This is the long top cover of a robotic mower, over the sealed lid. Coordinates are (x across, y rearward, z up) from the ground under the rear axle's middle.

- Scanner: 62 mm body at (0, -285, 266), leaning forward 10 degrees. It stands on a bracket on the lid.
- Camera: 12 mm lens at (0, -432, 214), looking ahead.
- Key panel: 118 mm wide, y -50 to 88, underside at z 272.
- Stop button: 90 × 42 mm at y 57. Its flange, 2 mm larger all round, must stop at z 267 under a 200 N blow.
- Lid: flat at z 161, raised to z 200 within x ±66. Screw heads at (±173.5, 54) reach z 164.5.
- Shell: six screws at (±116, -306), (±118, -190), (±122, -92), between a flange at z 155 and bosses at z 158; two at (±136, 12), bosses at z 200.
- A speaker under the scanner's left or right side must be heard.
- Sun and rain. 4,000 a year.

So many things sit on this cover that one moulding is the simplest way to keep them in line. I use ASA for the sun, with a 3.3 mm wall.

The scanner gets a 67 mm hole in a blended mound, with slots in its flanks for the speaker. The camera looks out from a small hood, whose hole is drilled in a jig because it lies across the mould's pull. The key panel rests on a 5 mm ledge.

Four ribs catch the stop button's flange at z 267. With 50 N at the tip of each, the stress is about 50 × 9 / (2.4 × 8² / 6) = 18 MPa.

Six ears, 3 mm thick, fill the gap between flange and shell bosses, so the same screws clamp both covers. Two shoulders at the tail carry the last pair. Their rim stands 0.4 mm over the lid and is notched over each screw head, with 1.5 mm to spare. Fine slots fan round the nose.

The part in CadQuery (millimetres):

```python
"""Spine."""

import math
import cadquery as cq

WALL = 3
SPINE_WALL = 3.3
DRAFT = 1
CORNER_R = 1.5
SIDES = (1, -1)  # left and right
SHELL_OPENING = [(0, -524), (23, -521), (42, -511), (58, -497), (71, -477), (81, -452), (89, -418), (95, -365), (99, -290), (101, -205), (103, -120), (104, -55), (102, -10), (96, 15)]
SHELL_POSTS = [(116, -306), (118, -190), (122, -92)]
TAIL_POST = (136, 12)
SPINE_NET = [
    [(0, -530, 108), (10, -530, 108), (20, -528, 108), (30, -524, 108), (40, -519, 108), (48, -513, 108)],
    [(0, -521, 146), (13, -521, 146), (28, -517, 144), (42, -511, 140), (54, -505, 131), (63, -499, 108)],
    [(0, -490, 177), (16, -490, 177), (36, -488, 175), (57, -485, 167), (73, -482, 151), (80, -478, 108)],
    [(0, -440, 201), (18, -440, 201), (43, -440, 198), (69, -440, 191), (89, -440, 168), (95, -440, 108)],
    [(0, -380, 223), (20, -380, 223), (46, -380, 219), (76, -380, 207), (97, -380, 179), (101, -380, 108)],
    [(0, -310, 242), (22, -310, 242), (50, -310, 237), (79, -310, 220), (99, -310, 186), (104, -310, 108)],
    [(0, -230, 255), (24, -230, 255), (54, -230, 250), (84, -230, 232), (100, -230, 192), (105, -230, 108)],
    [(0, -150, 263), (26, -150, 263), (58, -150, 259), (87, -150, 242), (101, -150, 198), (106, -150, 108)],
    [(0, -70, 268), (28, -70, 268), (62, -70, 265), (91, -70, 251), (102, -70, 203), (107, -70, 108)],
    [(0, 22, 270), (30, 20, 270), (66, 10, 268), (95, 2, 258), (103, 0, 205), (107, 0, 108)],
    [(0, 98, 271), (28, 98, 271), (62, 88, 270), (90, 54, 265), (100, 35, 205), (106, 30, 108)],
    [(0, 100, 236), (20, 100, 236), (44, 96, 234), (66, 84, 224), (85, 68, 190), (97, 58, 108)],
    [(0, 101, 180), (18, 101, 180), (38, 99, 178), (58, 92, 172), (76, 82, 150), (89, 72, 108)],
    [(0, 102, 150), (17, 102, 150), (35, 101, 148), (54, 96, 142), (71, 88, 128), (84, 79, 108)],
]
LIDAR_Y, LIDAR_Z, LIDAR_TILT, LIDAR_HOLE = -285, 266, 10, 67
MOUND_R, MOUND_SLOPE, MOUND_CURVE, MOUND_BLEND = 41, 0.85, 0.018, 14
MOUND_SLOTS, MOUND_SLOT_W = [(46, -42, 42), (52, -48, 42), (58, -54, 42)], 2  # radius, from and to in degrees
GRILLE_Y, GRILLE_SLOTS, GRILLE_PITCH, GRILLE_W, GRILLE_LONG = -446, 23, 7.6, 1.2, 7  # the fine slots round the spine's nose, as wide as the mould's steel needs
HOOD_Y, HOOD_BASE, HOOD_HALF, HOOD_TOP, HOOD_END, HOOD_LEAN = -432, 188, 23, 228, -350, 2
CAMERA_Z = 214
LENS_D = 12
PANEL_Z = 272
PANEL_LEDGE = 5
PANEL = [(50, -50, 44), (59, 42, 120), (54, 88, 34)]
PLINTH, PLINTH_Z = [(68, -60, 52), (70, 42, 120), (58, 91, 38)], 240
TAIL_BASE, TAIL_TOP, TAIL_Z = [(181, -28, 18), (181, 104, 18)], [(158, -4, 22), (158, 103, 22)], 200  # the shoulders under the shell's last pair of bosses
RIM_NOTCH, RIM_NOTCH_LEAN = (10, 5), 30  # each shoulder's rim bridges the head of a lid screw: the notch's width at its roof, and its height over the lid
CLEAR = 4.6
RIM_Z = 155
SEAL_Z = RIM_Z + 3
LID_TOP = SEAL_Z + WALL
SHOULDER_SCREW = (173.5, 54)  # the lid screw that stands under the rim of the spine's shoulder
STOP_Y = 57
STOP_TRAVEL = 3
STOP_RIB, STOP_RIB_Y, STOP_REST = (39, 48), 4, PANEL_Z - 2 - STOP_TRAVEL  # ribs in the spine take the blow on the button


def sin(degrees):
    return math.sin(math.radians(degrees))


def cos(degrees):
    return math.cos(math.radians(degrees))


def tan(degrees):
    return math.tan(math.radians(degrees))


def pairs(places):
    """Each place, and its mirror image on the other side."""
    return [(side * p[0], *p[1:]) for p in places for side in ((1, -1) if p[0] else (1,))]


def whole(half):
    """A closed outline from its +x half."""
    return [*half, *((-p[0], *p[1:]) for p in half[::-1] if p[0])]


def oblong(width, length, r, x=0, y=0):
    return [(x + i * width / 2, y + j * length / 2, r) for i, j in ((1, -1), (1, 1), (-1, 1), (-1, -1))]


def outline(corners, z=0, grow=0):
    """A closed wire through corners (x, y, radius), anticlockwise, grown outward."""
    ends, edges = [], []
    for a, b, c in zip(corners[-1:] + corners[:-1], corners, corners[1:] + corners[:1]):
        come = cq.Vector(b[0] - a[0], b[1] - a[1], 0).normalized()
        go = cq.Vector(c[0] - b[0], c[1] - b[1], 0).normalized()
        turn = math.degrees(math.atan2(come.cross(go).z, come.dot(go)))
        out = cq.Vector(come.y + go.y, -come.x - go.x, 0).normalized()
        corner = cq.Vector(b[0], b[1], z) + out * (grow / cos(turn / 2))
        r = max(b[2] + math.copysign(1, turn) * grow, 0.3) if len(b) > 2 and b[2] else 0
        reach = r * tan(abs(turn) / 2)
        middle = corner - out * math.copysign(r / cos(turn / 2) - r, turn) if r else None
        ends.append((corner - come * reach, middle, corner + go * reach))
    for (start, middle, end), following in zip(ends, ends[1:] + ends[:1]):
        if middle is not None:
            edges.append(cq.Edge.makeThreePointArc(start, middle, end))
        if (following[0] - end).Length > 1e-6:
            edges.append(cq.Edge.makeLine(end, following[0]))
    return cq.Wire.assembleEdges(edges)


def drafted(corners, z0, z1, grow=0, draft=DRAFT):
    """A prism that has the outline at z0 and narrows toward z1."""
    if not draft:
        return cq.Solid.extrudeLinear(cq.Face.makeFromWires(outline(corners, z0, grow)), cq.Vector(0, 0, z1 - z0))
    return cq.Solid.makeLoft([outline(corners, z0, grow), outline(corners, z1, grow - abs(z1 - z0) * tan(draft))], True)


def slab(x0, x1, y0, y1, z0, z1):
    return cq.Solid.makeBox(x1 - x0, y1 - y0, z1 - z0, cq.Vector(x0, y0, z0))


def pin(x, y, z0, z1, d):
    plane = cq.Plane(origin=(x, y, z0), xDir=(0.6, 0.8, 0), normal=(0, 0, 1))
    return cq.Solid.makeCylinder(d / 2, z1 - z0).moved(cq.Location(plane))


def rib(a, b, z0, z1, thick=2):
    """A rib from a to b that is rooted at z0."""
    along = cq.Vector(b[0] - a[0], b[1] - a[1], 0).normalized() * (thick / 2)
    corners = [(p[0] + s * along.y, p[1] - s * along.x) for p, s in ((a, 1), (b, 1), (b, -1), (a, -1))]
    return drafted(corners, z0, z1, draft=0.6)


def inside_corners(part):
    """The edges at which two faces meet in a sharp inside corner."""
    corners = []
    for edge in part.Edges():
        faces = edge.ancestors(part, "Face").Faces()
        if len(faces) == 2:
            middle = edge.positionAt(0.5)
            here, there = (face.normalAt(middle) for face in faces)
            # a step out of one face and into the other stays in the material only at an inside corner
            if math.degrees(here.getAngle(there)) > 45 and part.isInside(middle + (here - there) * 0.05):
                corners.append(edge)
    return corners


def knots_for(count):
    return [min(max(k - 3, 0), count - 3) for k in range(count + 4)]


def weights(count, t):
    """What each control point of a cubic spline counts at t, from 0 to 1."""
    k, t = knots_for(count), min(max(t, 0), 1 - 1e-12) * (count - 3)
    w = [float(a <= t < b) for a, b in zip(k, k[1:])]
    for d in (1, 2, 3):
        w = [(a and a * (t - k[i]) / (k[i + d] - k[i])) + (b and b * (k[i + d + 1] - t) / (k[i + d + 1] - k[i + 1])) for i, (a, b) in enumerate(zip(w, w[1:]))]
    return [(i, v) for i, v in enumerate(w) if v]


def on_net(net, u, v):
    across = weights(len(net[0]), v)
    near = [(a * b, net[i][j]) for i, a in weights(len(net), u) for j, b in across]
    return tuple(sum(w * p[k] for w, p in near) for k in range(3))


def sunk(surface, u, v, depth):
    """The point that lies depth under a surface."""
    point = cq.Vector(surface(u, v))
    if not depth:
        return point
    along = cq.Vector(surface(u + 1e-3, v)) - cq.Vector(surface(u - 1e-3, v))
    over = cq.Vector(surface(u, v + 1e-3)) - cq.Vector(surface(u, v - 1e-3))
    return point + along.cross(over).normalized() * depth


def skin(surface, depth, rows, columns):
    """A smooth face that lies depth under a surface, lofted through rows."""
    sections = []
    for i in range(rows + 1):
        points = [sunk(surface, i / rows, j / columns, depth) for j in range(columns + 1)]
        sections.append(cq.Wire.assembleEdges([cq.Edge.makeSpline(points, parameters=list(range(columns + 1)))]))
    return cq.Solid.makeLoft(sections).Faces()[0]


def mirrored(points):
    return [(-p[0], *p[1:]) for p in points]


def larger(a, b, blend):
    """The larger of two heights, with the corner between them rounded."""
    return max(a, b) + blend * max(1 - abs(a - b) / blend, 0) ** 3 / 6


SPINE_ROWS = [mirrored(row[:0:-1]) + row for row in SPINE_NET]


def on_spine(u, v):
    """The spine, with the scanner's mound blended into it."""
    x, y, z = on_net(SPINE_ROWS, 0.01 + 0.98 * u, 0.01 + 0.98 * v)
    out = larger(math.hypot(x, y - LIDAR_Y) - MOUND_R, -4, 8)
    return x, y, larger(z, LIDAR_Z + (y - LIDAR_Y) * tan(LIDAR_TILT) - MOUND_SLOPE * out - MOUND_CURVE * out * abs(out), MOUND_BLEND)


def facet(surface, depth, y, z):
    """The point depth under a surface, where y and z on the surface are given."""
    def miss(uv):
        p = surface(*uv)
        return (p[1] - y) ** 2 + (p[2] - z) ** 2

    u, v = min(((i / 60, j / 20) for i in range(1, 60) for j in range(1, 20)), key=miss)
    for step in (0.02, 0.005, 0.0012, 0.0003):
        u, v = min(((u + i * step, v + j * step) for i in range(-3, 4) for j in range(-3, 4)), key=miss)
    return sunk(surface, u, v, depth)


LIDAR_PLACE = cq.Location((0, LIDAR_Y, LIDAR_Z), (1, 0, 0), LIDAR_TILT)
CAMERA_PLACE = cq.Location((0, HOOD_Y, CAMERA_Z), (1, 0, 0), 90 - HOOD_LEAN)


def hood(depth):
    """The camera's hood: an arch that runs back into the spine."""
    foot = (CAMERA_PLACE * cq.Location((0, HOOD_BASE - CAMERA_Z, -depth))).toTuple()[0]
    front = cq.Plane(origin=foot, xDir=(1, 0, 0), normal=(0, -cos(HOOD_LEAN), sin(HOOD_LEAN)))
    back = cq.Plane(origin=(0, HOOD_END - depth, HOOD_BASE), xDir=(1, 0, 0), normal=(0, -1, 0))
    arches = []
    for plane, half, top in ((front, HOOD_HALF, HOOD_TOP), (back, HOOD_HALF + 6, HOOD_TOP - 1)):
        shoulder, high = half - depth, top - HOOD_BASE - depth
        points = [plane.toWorldCoords((shoulder * cos(a), high * sin(a) ** 0.85, 0)) for a in range(20, 161, 20)]
        arch = cq.Edge.makeSpline(points, parameters=list(range(8)))
        base = cq.Wire.makePolygon([points[-1], plane.toWorldCoords((-shoulder, -depth, 0)), plane.toWorldCoords((shoulder, -depth, 0)), points[0]])
        arches.append(cq.Wire.assembleEdges([arch, *base.Edges()]))
    return cq.Solid.makeLoft(arches, True)


def spine_form(depth):
    """The spine's solid with its hood, plinth and shoulders, depth under the outside; inside, their upper edges are rounded."""
    blocks = [cq.Solid.makeLoft([outline(whole(PLINTH), PLINTH_Z - depth, -depth), outline(whole(PANEL), PANEL_Z - depth, 0.4 - depth)], True),
              cq.Solid.makeLoft([outline(whole(TAIL_BASE), RIM_Z - depth, 2 - depth), outline(whole(TAIL_TOP), TAIL_Z - depth, -depth)], True)]
    if depth == SPINE_WALL:
        blocks = [cq.Workplane(obj=block).faces(">Z").edges().fillet(CORNER_R).val() for block in blocks]
    return (
        cq.Workplane(obj=cq.Solid.extrudeLinear(skin(on_spine, depth, 72, 48), cq.Vector(0, 0, -400 - depth)))
        .cut(cq.Workplane(obj=pin(0, 0, -depth, 20, 110).moved(LIDAR_PLACE)))
        .union(cq.Workplane().newObject([hood(depth), *blocks]))
    )


def under_spine(lift=0):
    """All that lies below the spine's rim: it dips at the nose, steps over the lid at the tail, and is notched there over a lid screw on each side."""
    y, half, rim, roof = SHOULDER_SCREW[1], RIM_NOTCH[0] / 2, LID_TOP + 0.4, LID_TOP + RIM_NOTCH[1]
    foot = half + (roof - rim) * tan(RIM_NOTCH_LEAN)
    notch = [(y - foot, rim), (y - half, roof, CORNER_R), (y + half, roof, CORNER_R), (y + foot, rim)]
    below = side_view([(-620, 118), (-540, 118), (-440, RIM_Z), (-78, RIM_Z), (-72, rim), *notch, (180, rim), (180, -330), (-620, -330)], -260, 260)
    return below.moved(cq.Location((0, 0, lift)))


def grille():
    """Slots that fan round the nose, evenly spaced along the shell's opening."""
    edge = cq.Edge.makeSpline([cq.Vector(x, y, 0) for x, y in mirrored(SHELL_OPENING[:0:-1]) + SHELL_OPENING])
    slot, slots = drafted(oblong(GRILLE_LONG, GRILLE_W, 0), 176, 126, 0.25, 0.55), []
    for k in range(GRILLE_SLOTS):
        at = edge.positionAt(0.5 + (k - GRILLE_SLOTS // 2) * GRILLE_PITCH / edge.Length())
        inward = (cq.Vector(0, GRILLE_Y, 0) - at).normalized()
        plane = cq.Plane(origin=at + inward * (GRILLE_LONG / 2 + 2), xDir=inward, normal=(0, 0, 1))
        slots.append(slot.moved(cq.Location(plane)))
    return slots


def mound_slots():
    slots = []
    for r, start, end in MOUND_SLOTS:
        section = [(r + side * (MOUND_SLOT_W / 2 + grow), z) for side, grow, z in ((-1, -0.3, 222), (1, -0.3, 222), (1, 0.3, 276), (-1, 0.3, 276))]
        slot = cq.Workplane("XZ").polyline(section).close().revolve(end - start, (0, 0, 0), (0, 1, 0)).val()
        slots += [slot.moved(cq.Location((0, LIDAR_Y, 0), (0, 0, 1), turn)) for turn in (start, 180 - end)]
    return slots


def spine_moulding():
    rests = [rib((side * STOP_RIB[0], STOP_Y + y), (side * 76, STOP_Y + y), PANEL_Z + 2, STOP_REST - 8, 2.6) for side in SIDES for y in (STOP_RIB_Y, -STOP_RIB_Y)]

    body = spine_form(0).cut(cq.Workplane(obj=under_spine()))
    corners = []
    for edge in inside_corners(body.solids().val()):
        middle = edge.positionAt(0.5)
        if middle.y > HOOD_END and middle.z > LID_TOP + 1:
            corners.append(edge)
    body = body.newObject(corners).fillet(CORNER_R)

    body = body.cut(spine_form(SPINE_WALL).cut(cq.Workplane().newObject([under_spine(-2), *rests])))
    body = body.cut(cq.Workplane(obj=drafted(oblong(2 * STOP_RIB[1], 2 * STOP_RIB_Y + 4, 0, 0, STOP_Y), STOP_REST, PANEL_Z + 1, draft=-1)))

    ears = [slab(abs(facet(on_spine, SPINE_WALL / 2, y=y, z=RIM_Z + 1).x), x + 9, y - 9, y + 9, RIM_Z, SEAL_Z) for x, y in SHELL_POSTS]
    body = body.union(cq.Workplane().newObject(ears + [ear.mirror("YZ") for ear in ears]))

    openings = [
        pin(0, LIDAR_Y, 250, 290, LIDAR_HOLE),
        drafted(whole(PANEL), PANEL_Z - 4, PANEL_Z + 1, -PANEL_LEDGE, 0).cut(*rests),
        *grille(),
        *mound_slots(),
        *(pin(x, y, RIM_Z - 2, SEAL_Z + 1, CLEAR) for x, y in pairs(SHELL_POSTS)),
        *(pin(x, y, TAIL_Z - 5, TAIL_Z + 1, CLEAR) for x, y in pairs([TAIL_POST])),
    ]
    return body.cut(cq.Workplane().newObject(openings))


def side_view(corners, x0, x1):
    """An outline of (y, z, radius), drawn across the machine."""
    return drafted(corners, 0, x1 - x0, draft=0).moved(cq.Location(cq.Plane.named("YZ", origin=(x0, 0, 0))))


spine = spine_moulding().cut(cq.Workplane(obj=pin(0, 0, -SPINE_WALL - 1, 1, LENS_D + 0.2).moved(CAMERA_PLACE)))

result = spine
```
